- Keeps hose water out of the battery well in the underside of a robotic mower.
- Upper neighbour: a plastic lip round the well, 188 × 94 mm outside, corner radius 8, 2.6 mm wide at its edge.
- Lower neighbour: a flat cover, which stops 2 mm from the lip on six round posts.
- The posts are 9.4 mm across and stand at (±101, ±30) and (0, ±54) from the well's centre.
- The cover comes off for battery changes, and the seal must stay with it.
- The six screws are small and the cover is plastic, so the closing force should stay near 150 N.
- Outdoors, 0 to 45 °C, 12,000 a year.

The gap is fixed at 2 mm, so the seal has to be soft enough to close it without bending the cover. Closed-cell EPDM foam, 3 mm thick, is squeezed by a third. At about 0.1 N/mm² on the lip's 1,400 mm² it pushes back with some 140 N.

It is a flat frame cut with a steel-rule die, self-adhesive on the cover's side. The band is 5.5 mm wide: it passes the lip by 1 mm outside and about 1.9 mm inside, so a cover put on slightly askew still seals. That makes it 190 × 96 mm outside, which leaves 1.3 mm to the six posts. The corners follow the lip, with radii of 9 mm outside and 3.5 mm inside.

The posts are why the band passes the lip by less outside than inside. With 2 mm outside, only 0.3 mm would be left to them, which is too little: foam is cut and laid to some 0.5 mm at best, so its edge could be caught between a post and the cover, which then wouldn't seat.

The model, in OpenSCAD:

```openscad
// Hatch gasket. The well's centre lies at x = 0, y = 64; z = 0 is the face that sticks to the cover.

$fn = 96;

eps = 0.01;

FOAM = 3;
BATTERY_Y = 64;
WELL_HALF = [94, 47];
WELL_RADIUS = 8;

OUTSIDE = 1;  // only 1 outside, to clear the posts
INSIDE = -4.5;

// The well's outline, moved outward by grow.
module well(grow = 0) {
    translate([0, BATTERY_Y])
        offset(r = WELL_RADIUS + grow)
            square(2 * [WELL_HALF.x - WELL_RADIUS, WELL_HALF.y - WELL_RADIUS], center = true);
}

difference() {
    linear_extrude(FOAM)
        well(OUTSIDE);
    translate([0, 0, -eps])
        linear_extrude(FOAM + 2 * eps)
            well(INSIDE);
}
```
